This is the lower half of a 107 g folding quadcopter's frame. Datum: its underside is z = 0, x points to the nose, and the origin lies midway between the four fold pins.

- Arm blocks: undersides at z 4.4, M2 pins at (±10.2, ±21.4), screw tips at z 2. Eye 7.4 mm across; shoulders 45° either side of the arm, reaching 5.7 mm from the pin; only their lowest 2.8 mm meets the stops. Arms stop at 45° to the body and parallel to it.
- Upper plate: underside at z 16; 2.4 mm pockets, 1.4 deep, at (35, ±8.8) and (−4.2, ±19); M2 screws at (−27.2, ±7.4), tips at z 11.
- Circuit board: 31.4 mm wide, M2 screws on a 26 mm square centred at x 10.3, on grommets whose feet are at z 5.2; its USB socket, a JST SH, faces down at the centre.
- Camera: 14 x 14 mm, M2 side screws, tilt axis x 37.3, z 8.4, −9° to 52°.
- Rear motor plugs, 4.3 x 2.5 mm, pass between each side's blocks.
- Antenna lead, 1.3 mm: runs aft at y 0, z 5.5, and from x −28.4 bends up past the tail on a 9 mm radius.
- Battery's rear contact: 14.4 mm wide, 23.6 mm over its solder ears, under the upper plate from x −36 to −31.7, underside at z 15.4.
- Load: 20 N sideways, 45.5 mm from a pin.
- 40 a year.

Forty a year do not pay for a mould, so this is PETG, filament printed flat with everything standing up from a 2 mm plate. The board screws' pilots and the camera holes are drilled afterwards.

Each pin gets a brass insert in a boss at z 4.4, inside a cradle that wraps 225° round the eye with 0.15 mm of play. The cradle's two ends are the stops. The strike gives 20 x 45.5 = 910 N·mm, so a buttress up to z 7.6 backs the folded stop. Towards the board the cradles are cut flat at y ±16.2, which leaves 0.5 mm beside it.

A 1.6 mm web joins the cradles of each side, with an arch 7.6 mm wide for the rear motor's plug. Four 2 mm pegs, on webs and cheeks, locate the upper plate.

The camera sits between two 4 mm cheeks. The bay has no floor, because the tilted case swings down to about z 0.1.

The model, in CadQuery:

```python
"""Bottom plate."""

import math
import cadquery as cq

PLATE, GAP, BEVEL = 2, 14, 0.5
DECK = PLATE + GAP  # underside of the top plate
TAIL_X, FRONT_X, BODY_W = -37.2, 30, 32
LOBE_L, LOBE_W, CORNER_R = 34, 54, 4
NOSE_X = 40.5
NOSE_W = 22
NOSE_R = 4.5
CHEEK_X = 33
BAY_W = 14
BAY_LEAD_IN = 0.4
WELL_X = 31.5  # from here on the bay has no floor, so that the camera's case swings free
WINDOW_L, WINDOW_W, WINDOW_R, WINDOW_AT = 10, 5.6, 2, 11.8
POST_X, POST_Y, POST_W, TAIL_WALL, LEDGE_Z = -27.2, 7.4, 6.6, 1.6, 15.2  # tail posts, and the ledge under the rear contact
PEG_D = 2
PEG_H = 1.2
PEG_AT = ((35, 8.8), (-4.2, 19))
LEAD_IN = 0.3
M2_CLEAR = 2.2
M2_PILOT = 1.7
INSERT_D = 3
INSERT_HOLE = 3.4
POST_HOLE = 5.8
PIVOT_X = 10.2
PIVOT_Y = 21.4
FOLD = 45
ARM_Z = 4.4  # underside of blocks and mounts
EYE_D = 7.4
HEAD_TO = 8.7
SHOULDER = 45
CRADLE_D, CRADLE_PLAY, CRADLE_Y = 11, 0.15, 16.2  # a wall more than half round each eye; its two ends stop the arm, open and folded
BUTTRESS_Y, BUTTRESS_L, BUTTRESS_Z = 14, 8.2, 7.6  # behind the folded stop, under the board
WEB_Y, WEB_T = 19.2, 1.6
ARCH_X, ARCH_W, ARCH_Z = 1.3, 7.6, 12  # way of the rear motor's plug and leads
ARMS = [("front right", 1, -1, 1, 25, 32), ("rear right", -1, -1, -1, 35, 45), ("front left", 1, 1, -1, -28, 60), ("rear left", -1, 1, 1, 58, 10)]
BOARD_X = 10.3
BOARD_PITCH = 26
USB_SOCKET = (0, 0)
USB_WINDOW = (5, 8)
BOSS_D, BOSS_Z, HEAD_BORE_D, HEAD_BORE_H = 4.2, 5.2, 3.9, 1.2  # bores for the heads
CAMERA_X = 37.3
CAMERA_Z = 8.4
VTX_T = 0.8
TAPE_T = 1
COAX_D = 1.3
COAX_BEND_X = -28.4
COAX_R = 9
UFL_Z = PLATE + TAPE_T + VTX_T
COAX_Z = UFL_Z + 1.7
PIVOTS = [(fore * PIVOT_X, side * PIVOT_Y) for _, fore, side, *_ in ARMS]
SWINGS = [(side * (90 - fore * (90 - FOLD)), side * (90 - fore * 90)) for _, fore, side, *_ in ARMS]  # each arm's angle, open and folded
POSTS = [(POST_X, -POST_Y), (POST_X, POST_Y)]
PEGS = [(x, side * y) for x, y in PEG_AT for side in (1, -1)]
STUDS = [(BOARD_X + fore * BOARD_PITCH / 2, side * BOARD_PITCH / 2) for _, fore, side, *_ in ARMS]


def polar(r, angle):
    return r * math.cos(math.radians(angle)), r * math.sin(math.radians(angle))


def rounded_blocks(points, length, width, height, radius):
    """Blocks with rounded upright edges, standing on z = 0."""
    return cq.Workplane().pushPoints(points).rect(length, width).extrude(height).edges("|Z").fillet(radius)


def cylinders(points, diameter, height, z=0):
    """Upright cylinders from z; a negative height goes down."""
    return cq.Workplane(origin=(0, 0, z)).pushPoints(points).circle(diameter / 2).extrude(height)


plate = (
    rounded_blocks([((TAIL_X + FRONT_X) / 2, 0)], FRONT_X - TAIL_X, BODY_W, PLATE, CORNER_R)
    .union(rounded_blocks([(0, 0)], LOBE_L, LOBE_W, PLATE, CORNER_R))
    .union(cq.Workplane().box(NOSE_X, NOSE_W, PLATE, centered=(False, True, False)))
)
plate = plate.faces(">Z").edges().filter(lambda e: e.Center().x < FRONT_X + 1).chamfer(BEVEL)

# Nose: two cheeks, with the camera's bay open between them
plate = plate.union(
    cq.Workplane(origin=(CHEEK_X, 0, 0)).box(NOSE_X - CHEEK_X, NOSE_W, DECK, centered=(False, True, False))
)
plate = plate.edges("|Y").edges(">X").edges("<Z").fillet(NOSE_R)
plate = plate.cut(
    cq.Workplane(origin=(WELL_X, 0, 0)).box(NOSE_X - WELL_X, BAY_W, DECK, centered=(False, True, False))
)
plate = plate.cut(
    cq.Workplane("YZ", origin=(CHEEK_X, 0, 0))
    .polyline([
        (-BAY_W / 2, DECK - BAY_LEAD_IN),
        (BAY_W / 2, DECK - BAY_LEAD_IN),
        (BAY_W / 2 + BAY_LEAD_IN, DECK),
        (-BAY_W / 2 - BAY_LEAD_IN, DECK),
    ])
    .close()
    .extrude(NOSE_X - CHEEK_X)
)
plate = plate.cut(
    cq.Workplane("XZ").center(CAMERA_X, CAMERA_Z).circle(M2_CLEAR / 2).extrude(NOSE_W, both=True)
)

# A cradle and buttress for each pivot block, and the web between each pair
cradles = cylinders(PIVOTS, CRADLE_D, DECK).cut(
    cq.Workplane().rect(LOBE_L, 2 * CRADLE_Y).extrude(DECK)
)
webs = cq.Workplane().pushPoints([(0, WEB_Y), (0, -WEB_Y)]).rect(2 * PIVOT_X, WEB_T).extrude(DECK)
plate = (
    plate.union(cradles)
    .union(webs)
    .union(cylinders([(x, y) for x, y in PEGS if x < 0], PEG_D + 0.8, DECK))
)
buttresses = (
    cq.Workplane()
    .rarray(2 * PIVOT_X, PIVOT_Y + BUTTRESS_Y, 2, 2)
    .rect(BUTTRESS_L, PIVOT_Y - BUTTRESS_Y)
    .extrude(BUTTRESS_Z)
    .edges("|Z")
    .fillet(1)
)
plate = plate.union(buttresses)
for (x, y), angles in zip(PIVOTS, SWINGS):
    r = EYE_D / 2 + CRADLE_PLAY
    start, end = min(angles) - SHOULDER, max(angles) + SHOULDER
    sector = (
        cq.Workplane(origin=(x, y, ARM_Z))
        .moveTo(0, 0)
        .lineTo(*polar(HEAD_TO, start))
        .threePointArc(polar(HEAD_TO, (start + end) / 2), polar(HEAD_TO, end))
        .close()
        .extrude(DECK - ARM_Z)
    )
    lead_in = cq.Solid.makeCone(r, r + LEAD_IN, LEAD_IN, cq.Vector(x, y, DECK - LEAD_IN))
    plate = (
        plate.cut(sector)
        .cut(cylinders([(x, y)], 2 * r, DECK - ARM_Z, ARM_Z))
        .cut(cq.Workplane(obj=lead_in))
    )
arch = (
    cq.Workplane("XZ", origin=(ARCH_X, 0, 0))
    .polyline([
        (-ARCH_W / 2, ARM_Z),
        (ARCH_W / 2, ARM_Z),
        (ARCH_W / 2, ARCH_Z - ARCH_W / 4),
        (ARCH_W / 4, ARCH_Z),
        (-ARCH_W / 4, ARCH_Z),
        (-ARCH_W / 2, ARCH_Z - ARCH_W / 4),
    ])
    .close()
    .extrude(WEB_Y + WEB_T / 2, both=True)
)
plate = plate.cut(arch)
plate = plate.union(cylinders(PEGS, PEG_D, PEG_H, DECK))
plate = plate.faces(">Z").edges().chamfer(LEAD_IN)

# Tail posts, and the wall with the antenna's slot
tail = (
    cq.Workplane(origin=(TAIL_X, 0, 0))
    .box(POST_X - TAIL_X, 2 * (POST_Y - POST_W / 2 + TAIL_WALL), LEDGE_Z, centered=(False, True, False))
    .cut(
        cq.Workplane(origin=(TAIL_X + TAIL_WALL, 0, 0))
        .box(POST_X - TAIL_X, 2 * POST_Y - POST_W, LEDGE_Z, centered=(False, True, False))
    )
)
plate = plate.union(tail).union(rounded_blocks(POSTS, POST_W, POST_W, DECK, 2))
plate = plate.cut(
    cq.Workplane("XZ")
    .center(COAX_BEND_X, COAX_Z + COAX_R)
    .circle(COAX_R + COAX_D / 2)
    .extrude(COAX_D / 2 + 0.1, both=True)
)
plate = plate.cut(cylinders(PIVOTS, INSERT_D, -INSERT_HOLE, ARM_Z))
plate = plate.cut(cylinders(POSTS, INSERT_D, -POST_HOLE, DECK))

# Board bosses for thread-forming screws, and the windows under the board
plate = (
    plate.union(cylinders(STUDS, BOSS_D, BOSS_Z))
    .cut(cylinders(STUDS, M2_PILOT, BOSS_Z))
    .cut(cylinders(STUDS, HEAD_BORE_D, HEAD_BORE_H))
)
windows = (
    cq.Workplane(origin=(BOARD_X, 0, 0))
    .polarArray(WINDOW_AT, 45, 360, 4)
    .rect(WINDOW_W, WINDOW_L)
    .extrude(PLATE)
    .edges("|Z")
    .fillet(WINDOW_R)
)
plate = plate.cut(windows).cut(
    rounded_blocks([(BOARD_X + USB_SOCKET[0], USB_SOCKET[1])], *USB_WINDOW, PLATE, 1)
)

result = plate
```
